A toy-sized crane arm turns on a flat base, and something must stop it firmly after 25° each way. Design the fixed stop.

1. It stands in the base, which is 3 mm thick, through a slot 6.1 × 3.1 mm. The slot's long side points at the turning axis and its middle is 17 mm from it.
2. A ring 3 mm thick and 42 mm across slides on the base's top. Its notch is open outwards; at the flanks it starts 12.5 mm from the axis, and between them it goes deeper. The notch's flanks come up flat against a stop 3 mm thick.
3. A disc covers the ring, its underside 3 mm above the base. It must not rub on the stop.
4. Torque at the stop: up to 0.33 N·m.
5. No glue; a pupil fits it by hand. 20,000 a year.

0.33 N·m at 17 mm is about 20 N, pushing sideways on a very small piece. I cut it from 3 mm plywood on the laser and stand it on edge, so the sheet's own faces are the stop faces.

The head is 8 mm long, from 13 to 21 mm off the axis. It ends level with the ring's edge and clears the notch's bottom by at least 0.45 mm. It is 2.7 mm high, 0.3 mm under the disc. That gap is too small for the key to climb out, so the disc keeps it in without glue.

The tab is 6 mm wide, with a 1 mm shoulder at each end that sits on the base, and its tip has 0.4 mm rounded corners to find the slot. Shear at the tab is 20/(6 × 3) = 1.1 MPa.

CAD program (FreeCAD, mm):

```python
"""Stop key. Its tab stands in the base, and its head in the notch of the turntable's ring. The origin lies level with the base's top, in one face of the key and midway along it; x runs along the slot and y points up."""

import FreeCAD as App
import Part
from FreeCAD import Vector

PLY = 3
LEAD_IN = 0.4  # on the corners of each tab
KEY_L, KEY_TAB, KEY_PLAY = 8, 6, 0.3  # the slew's stop stands in the base, shut in under the disc

head = Part.makeBox(KEY_L, PLY - KEY_PLAY, PLY, Vector(-KEY_L / 2, 0, 0))
tab = Part.makeBox(KEY_TAB, PLY, PLY, Vector(-KEY_TAB / 2, -PLY, 0))
corners = [
    e for e in tab.Edges
    if abs(e.CenterOfMass.y + PLY) < 1e-6 and abs(e.CenterOfMass.z - PLY / 2) < 1e-6
]
tab = tab.makeFillet(LEAD_IN, corners)
key = head.fuse(tab).removeSplitter()

result = key
Part.show(result)
```
